This panel closes the right side of a quadcopter's body and must come off without tools. Datum: centreline (x outward), rotors' midpoint (y aft), deck top (z). It holds on 5 mm round standoffs at (12.5, -54), (12.5, -3.3) and (10.2, 42.7), which have spanner flats from z 10.8. The roof's underside is at z 22; 20 mm straps pass under it at y -28 and 18. Motor wires leave at y -50 to -41 and -16 to -2, up to z 4.3. A transmitter's vented cradle needs open air from y 4 to 35.5, up to z 14.7. The lower plate's top is at z -8.5 ahead of y -60. A 1 mm light guide behind the panel must show through it. A speed controller's edge lies at x 17.5 from y -49.5 to -7.5, z 4.5 to 6.1. Above it a flight controller floats on silicone grommets; a tab on it carries a USB-C socket, 8.9 x 3.3 mm, whose mouth at (15.8, -28.5, 13.5) must take a cable with the panel on. In front, the camera's cheek ends at y -94 up to z -1 and slopes back to y -83.6 at z 16.5. At the tail, the battery connector's mount starts at y 61.8 on the deck and slopes forward to y 53.7 at z 10.6; its lip laps behind the panel from y 50, out to x 15.15. Propellers allow x 25 ahead of y 0 and x 20 behind. Outdoors, 10,000 a year.

Snap fits and crash knocks want a tough plastic that still springs, and PC-ABS does both. One moulding with a 1.3 mm wall does the job.

Three pairs of clip arms grip the standoffs. Their mouths are 4.5 mm for a 5 mm post, so each arm bends 0.25 mm; at 1.3 mm thick and about 5 mm long that is 2% strain, on the shortest pair. They sit at z 7 to 10.7, just under the spanner flats.

The lower edge rises in two arches to z 4.6 over the motor wires. The upper edge dips to z 20.3 at each strap, which leaves 1.7 mm below the roof. Behind the middle the panel shrinks to a band above z 16, so the cradle stands in open air. Nine small windows let the light out. There is also a 10.7 x 5.1 mm opening at board height for the USB-C socket, which leaves it 0.9 mm on every side, and the outer face is faceted with raised plaques.

CAD program (build123d, mm):

```python
"""Right panel, drawn as the left one at +x and mirrored to -x. The nose points to -y, and the deck's top is at z 17.5."""

import functools
from math import radians, sin, sqrt, tan
from build123d import *

BOTTOM_T = 3
ARM_T = 6
MID_T = 2.5
STANDOFF_D = 5
STANDOFF_L = 22
BOTTOM_Z = 6
ARM_Z = BOTTOM_Z + BOTTOM_T
MID_Z = ARM_Z + ARM_T
DECK_Z = MID_Z + MID_T
TOP_Z = DECK_Z + STANDOFF_L
FRONT_POST, MID_POST, REAR_POST = (12.5, -54), (12.5, -3.3), (10.2, 42.7)
STACK_Y = -28.5
SHOULDER = [(17.4, -56.5), (17.4, -52.3), (19, -50.3)]
PANEL_WALL = 1.3
PANEL_PLAN = [(13.5, -100), (13.5, -61.5), *SHOULDER, (19, -3), (16.6, 0.5), (16.6, 36.8),
              (15.9, 37.6), (15.9, 38.6), (16.6, 39.8), (16.6, 70)]
BAND_X, BAND_EDGE, BAND_RUN = 17.4, [(-88.9, 0), (-68.8, 50)], 4.8
LOUVRES = [(17.5, 33.5), (16.4, 27), (17.3, 24), (16.4, 15.5), (17.5, 12.5)]
SCOOP_FLOOR, SCOOP_MOUTH = (16.2, -39.5, -19, 27.6), (20, -47.5, -14, 24.9)  # x, front, back, sill
HOOD_FOOT, HOOD = (19, -50.3, -6.3, 25.8), (19.8, -49.3, -7.5, 24.8)  # x, front, back, top: it leaves the speed controller 1 free
USB_ROOM, TAB_RELIEF, TAB_RELIEF_DEEP = 0.9, (14, 27.4, 30.4), 0.4  # the flight controller floats clear of the panel
TAIL_SEAM = [(61.4, DECK_Z + 0.2), (53.3, 28.1), (51.7, 31.3)]
PANEL_TOP, PANEL_FOOT, PANEL_HEEL, STRAP_SILL, WIRE_ARCH = TOP_Z - 0.2, DECK_Z + 0.2, DECK_Z + 0.8, 37.8, 22.1
PANEL_OUTLINE = [(-93.8, ARM_Z + 0.2), (-59.8, ARM_Z + 0.2), (-59.8, PANEL_HEEL), (-55, PANEL_HEEL), (-53, WIRE_ARCH), (-39.5, WIRE_ARCH),
                 (-37.5, PANEL_FOOT), (-21, PANEL_FOOT), (-18.5, WIRE_ARCH), (-1, WIRE_ARCH), (1, PANEL_HEEL), (3.3, PANEL_HEEL),
                 (3.3, 33.5), (36.2, 33.5), (36.2, PANEL_FOOT), *TAIL_SEAM, (48.5, PANEL_TOP), (32, PANEL_TOP), (30, STRAP_SILL),
                 (7, STRAP_SILL), (5, PANEL_TOP), (-15.5, PANEL_TOP), (-18, STRAP_SILL), (-39, STRAP_SILL), (-41, PANEL_TOP),
                 (-83.4, PANEL_TOP), (-83.4, 33.9), (-93.8, 16.4)]
PANEL_PLAQUES = [(HOOD[0], [(-39, 24.7), (-21, 24.7), (-22.5, 18.7), (-36.5, 18.7)]),
                 (HOOD[0], [(-20.3, 24.7), (-15, 24.7), (-8.5, 22.2), (-20.3, 22.2)]),
                 (HOOD[0], [(-49, 22.2), (-39.5, 22.2), (-39.5, 24.7), (-42, 24.7)]),
                 (13.5, [(-77.5, 9.5), (-74, 15.1), (-69.8, 15.1), (-65, 9.5)])]
PLAQUE_H = 0.7
LIGHT_WINDOWS = [[(-82.5, 32.8), (-74.6, 32.8), (-76.4, 29.1), (-77.6, 29.1), (-80.5, 25), (-82.7, 26.8), (-80.2, 31.5)],
                 [(-89.1, 17.9), (-87.8, 19.7), (-82.3, 19.6), (-84.9, 15.8), (-88, 15.8)],
                 [(-74.9, 17.2), (-69.5, 17.4), (-64.4, 12.6), (-65.5, 11.5), (-69.9, 15.8), (-74.3, 15.8)],
                 [(-62.8, 31.5), (-59.2, 31.5), (-59.2, 29.8), (-62.8, 29.8)],
                 [(-62.8, 28.5), (-59.2, 28.5), (-59.2, 26.8), (-62.8, 26.8)],
                 [(-38.8, 31.8), (-37.4, 31.5), (-35.4, 28.7), (-40.6, 26.6), (-41.6, 27.7), (-37.4, 29.2)],
                 [(-17.4, 30.7), (-16.4, 31.5), (-14, 29.7), (-13.6, 27.5), (-15.2, 27.3), (-15.5, 29)],
                 [(7.8, 36.8), (9.2, 36.9), (9.9, 36.2), (13.6, 36.2), (13.6, 34.7), (9.2, 34.7)],
                 [(26, 36.3), (32, 36.5), (31.3, 34.8), (26.8, 34.7)]]
CLIP_Z, CLIP_H, CLIP_ARM, CLIP_MOUTH, CLIP_SEAT = 24.5, 3.7, 1.3, 4.5, 1
BOARD_T = 1.6
GROMMET_FLANGE = 2.1
NUT_H = 2.4
USB_W = 8.94
USB_H = 3.26
ESC_Z = DECK_Z + NUT_H + GROMMET_FLANGE
FC_Z = ESC_Z + BOARD_T + 2 * GROMMET_FLANGE
USB_Z = FC_Z + BOARD_T + USB_H / 2


def outline(points, radius=0):
    """A face through the points with its corners rounded; a third number is that corner's own radius."""
    if sum(a[0] * b[1] - b[0] * a[1] for a, b in zip(points, [*points[1:], points[0]])) < 0:
        points = points[::-1]
    corners, bends = [Vector(p[:2]) for p in points], []
    for k, p in enumerate(corners):
        back, on = (corners[k - 1] - p).normalized(), (corners[(k + 1) % len(corners)] - p).normalized()
        r, half = points[k][2] if len(points[k]) > 2 else radius, radians(back.get_angle(on)) / 2
        straight = not r or half > radians(89.9)
        bends.append([p] if straight else [p + back * (r / tan(half)), p + (back + on).normalized() * (r / sin(half) - r), p + on * (r / tan(half))])
    edges = []
    for bend, following in zip(bends, [*bends[1:], bends[0]]):
        edges += [Edge.make_three_point_arc(*bend)] if len(bend) == 3 else []
        edges.append(Edge.make_line(bend[-1], following[0]))
    return Face(Wire(edges))


def grown(points, by):
    """An anticlockwise polygon with every side moved outward."""
    normals = [Vector(b[1] - a[1], a[0] - b[0]).normalized() for a, b in zip(points, [*points[1:], points[0]])]
    return [tuple(Vector(p) + (m + n) * (by / (1 + m.dot(n))))[:2] for p, m, n in zip(points, [normals[-1], *normals], normals)]


def across(x, face):
    """A shape drawn in (y, z), set up at x."""
    return Plane.YZ.offset(x) * face


@functools.cache
def panel_form():
    """All that lies inside the left panel's faceted outer face."""
    def band(x, run):
        return across(x, outline([(-100, 0), *[(y + run, z) for y, z in BAND_EDGE], (-100, 50)]))

    def field(x, front, back, edge, far):
        return across(x, outline([(front, edge), (back, edge), (back, far), (front, far)]))

    with BuildPart() as part:
        extrude(outline([(0, -100), *PANEL_PLAN, (0, PANEL_PLAN[-1][1])]), 50)
        loft([band(PANEL_PLAN[0][0], BAND_RUN), band(BAND_X, 0)])
        extrude(Plane.XZ.offset(70) * outline([*LOUVRES, (20, LOUVRES[-1][1]), (20, LOUVRES[0][1])]), 40, mode=Mode.SUBTRACT)
        loft([field(*HOOD_FOOT, 0), field(*HOOD, 0)])
        loft([field(*SCOOP_FLOOR, 55), field(*SCOOP_MOUTH, 55)], mode=Mode.SUBTRACT)
    return part.part


def panel_layer(shape, outer, inner):
    """The shape, drawn in (y, z), between two depths under the panel's outer face."""
    with BuildPart() as part:
        extrude(across(5, shape), 20)
        add(Pos(-outer, 0, 0) * panel_form(), mode=Mode.INTERSECT)
        add(Pos(-inner, 0, 0) * panel_form(), mode=Mode.SUBTRACT)
    return part.part


def panel_clip(post):
    """Two arms that spring from the panel's wall and snap over a standoff, and a rib between them that it seats on."""
    r, (x, y), inner = STANDOFF_D / 2, post, CLIP_MOUTH / 2
    barb, outer, lean = x - sqrt(r ** 2 - inner ** 2) - 0.2, inner + CLIP_ARM, (20 - x + r) * tan(radians(0.6))
    with BuildPart() as part:
        with BuildSketch(Plane.XY.offset(CLIP_Z)):
            for side in (1, -1):
                finger = [(20, inner - lean), (barb, inner), (x - r, r + 0.1), (x - r, outer), (20, outer + lean)]
                add(outline([(u, y + side * v) for u, v in finger]))
            with Locations(post):
                Rectangle(20 - x, CLIP_SEAT, align=(Align.MIN, Align.CENTER))
                Circle(r, mode=Mode.SUBTRACT)
        extrude(amount=CLIP_H)
        add(Pos(-PANEL_WALL / 2, 0, 0) * panel_form(), mode=Mode.INTERSECT)
    return part.part


def tab_relief():
    """In the panel's inner face, opposite the tab that carries the USB socket."""
    length, low, high = TAB_RELIEF
    return Solid.make_box(2, length, high - low, Plane((SCOOP_FLOOR[0] - PANEL_WALL + TAB_RELIEF_DEEP - 2, STACK_Y - length / 2, low)))


def light_windows(play=0):
    return Sketch([outline(grown(window[::-1], -play), 0.25) for window in LIGHT_WINDOWS])


@functools.cache
def make_left_panel():
    with BuildSketch() as face:
        add(outline(PANEL_OUTLINE))
        add(light_windows(), mode=Mode.SUBTRACT)
        with Locations((STACK_Y, USB_Z)):
            RectangleRounded(USB_W + 2 * USB_ROOM, USB_H + 2 * USB_ROOM, 2.2, mode=Mode.SUBTRACT)
    with BuildPart() as part:
        add(panel_layer(face.sketch, 0, PANEL_WALL))
        add(tab_relief(), mode=Mode.SUBTRACT)
        for x, plaque in PANEL_PLAQUES:
            extrude(across(x, outline(plaque)), PLAQUE_H, taper=40)
        for post in (FRONT_POST, MID_POST, REAR_POST):
            add(panel_clip(post))
    return part.part


part = make_left_panel()

with BuildPart() as other:
    add(part)
    mirror(about=Plane.YZ, mode=Mode.REPLACE)

result = other.part
```
